Four of these go into every cleaning robot, 400,000 a year, to carry two upright brush spindles in its ABS chassis. The spindle is steel, Ø4 mm, and turns at about 140 rpm. Each bearing enters a seat of Ø6.5 mm, 3 mm deep; the seat's face is the datum. A steel collar of Ø5 mm or a pulley turns beyond the outer end, starting 1.1 to 1.3 mm from that face, and keeps the bearing in. A belt pulls the spindle sideways with up to 2 N, about 5 mm beyond the upper bearing, and the lower one is 26 mm further down. Fine dust reaches the lower end.

ABS wears badly under a turning steel shaft, so the spindle gets separate bearings of acetal, which run with little or no grease. At this number they are moulded, not turned.

The bore is 4.2 mm. The 0.2 mm of play tolerates some dust and small errors between the two seats, and a brush doesn't need to run truer.

With the belt overhanging, the upper bush takes about 2.4 N. On 4 mm by some 3.3 mm of bore that is below 0.2 MPa.

The body is 6.4 mm across, a loose slip fit with 0.1 mm of play, and 2.9 mm long, so it doesn't touch the bottom of its seat. A flange of Ø8.4 × 1 mm rests on the seat's face and takes the end thrust of collar or pulley, leaving them 0.1 to 0.3 mm of play. Both ends of the bore have lead-ins for the spindle.

CAD program (build123d, mm):

```python
"""Brush bush. Its flange lies below z = 0."""

from build123d import *

LEAD_IN = 0.3
INSIDE_R = 0.7
SPINDLE_D = 4
BUSH_D, BUSH_LENGTH, BUSH_FLANGE_D, BUSH_FLANGE = 6.4, 3, 8.4, 1


def turned(profile, rounded=(), radius=INSIDE_R):
    """The solid of revolution about z of a profile of (r, z) points, rounded at the corners with the given numbers."""
    with BuildPart() as body:
        with BuildSketch(Plane.XZ) as section:
            Polygon(*profile, align=None)
            if rounded:
                fillet([section.vertices().sort_by_distance(profile[k])[0] for k in rounded], radius)
        revolve(axis=Axis.Z)
    return body.part


r, bore_r, end = BUSH_D / 2, SPINDLE_D / 2 + 0.1, BUSH_LENGTH - 0.1
with BuildPart() as bush:
    add(turned([(bore_r + 0.1, -BUSH_FLANGE), (BUSH_FLANGE_D / 2, -BUSH_FLANGE), (BUSH_FLANGE_D / 2, 0), (r, 0), (r, end - LEAD_IN), (r - LEAD_IN, end),
                (bore_r + LEAD_IN, end), (bore_r, end - LEAD_IN), (bore_r, LEAD_IN - BUSH_FLANGE)]))

result = bush.part
```
